Each contact gap of a 690 V switch needs a holder for the steel plates that split and cool its arc. There are six gaps, so 120,000 holders a year.

- Datum: the pole's centre plane for lengths, the top of the fixed copper bar for heights.
- Splitters: three steel plates, 18.4 mm wide, 15 mm long and 1 mm thick. Their undersides lie at 1.2, 3.5 and 5.8 mm; their legs point to the centre plane. They must be insulated from each other.
- Moving bridge: 11 mm wide, ends 19 mm from the centre plane, and travels between the legs.
- Gas: must leave away from the centre plane. A screw head 6.7 mm across and 2.9 mm high stands in the way, centred at 30.5 mm.
- Room: 21.8 mm wide, from 9.3 to 26 mm, and 15 mm high. Walls and stops on every side keep the holder in place.
- Load: brief arcs and hot gas when 125 A is switched.

Arcs burn right beside this part, so it is moulded in flame-retardant PBT-GF30, which also takes up little moisture and so keeps its insulation.

The shape is a back with two cheeks, 21.4 mm wide, 16.5 mm long and 14.8 mm high. It fills its room with 0.2 mm to spare at each side and above, and the surrounding walls hold it.

- **Grooves.** Three pairs, 1.1 mm high, take the 1 mm splitters and keep 1.3 mm of air between them. Each plate is held by 1.1 to 1.3 mm a side. The grooves run along the mould's pull, so no slides are needed.
- **Channel.** The cheeks are 15.8 mm apart, which leaves 2.4 mm on each side of the bridge.
- **Gas slots.** Two slots of 3 x 4.6 mm pierce the 1.5 mm back and open onto both spaces between the splitters. They start 4 mm from the middle, outside the screw head's radius of 3.3 mm, so the head does not block them.

CAD program (CadQuery, mm):

```python
"""Arc chute. Its back lies on z = 0; y runs along the arc. Two slots let the gas out on both sides of the bar's screw."""

import cadquery as cq

DRAFT = 0.6
DECK = 12
BAR_T = 3
BAR_Z = -6
BAR_TOP = BAR_Z + BAR_T
BRIDGE_W = 11
CHUTE_W = 21.4
CHUTE_L = 16.5
CHUTE_BACK = 1.5
CHUTE_H = DECK - 0.2 - BAR_TOP
SPLITTER_W = 18.4
SPLITTER_T = 1
SPLITTER_LEVELS = (1.2, 3.5, 5.8)


def level(z):
    return cq.Workplane("XY", origin=(0, 0, z))


slot = (
    cq.Sketch()
    .rect(3, SPLITTER_LEVELS[-1] - SPLITTER_LEVELS[0])
    .vertices()
    .fillet(0.5)
)
slot_y = (SPLITTER_LEVELS[0] + SPLITTER_LEVELS[-1]) / 2 + 0.5

back = (
    level(CHUTE_BACK)
    .center(0, CHUTE_H / 2)
    .rect(CHUTE_W, CHUTE_H)
    .extrude(-CHUTE_BACK, taper=DRAFT)
)
slots = (
    level(CHUTE_BACK)
    .pushPoints([(-BRIDGE_W / 2, slot_y), (BRIDGE_W / 2, slot_y)])
    .placeSketch(slot)
    .extrude(-CHUTE_BACK, taper=-DRAFT)
)

walls = (
    cq.Sketch()
    .push([(0, CHUTE_H / 2)])
    .rect(CHUTE_W, CHUTE_H)
    .rect(SPLITTER_W - 2.6, CHUTE_H, mode="s")
    .reset()
    .push([(0, y + (SPLITTER_T + 0.1) / 2) for y in SPLITTER_LEVELS])
    .rect(SPLITTER_W + 0.2, SPLITTER_T + 0.1, mode="s")
    .reset()
)
sides = level(CHUTE_BACK).placeSketch(walls).extrude(CHUTE_L - CHUTE_BACK, taper=DRAFT)

result = back.cut(slots).union(sides)
```
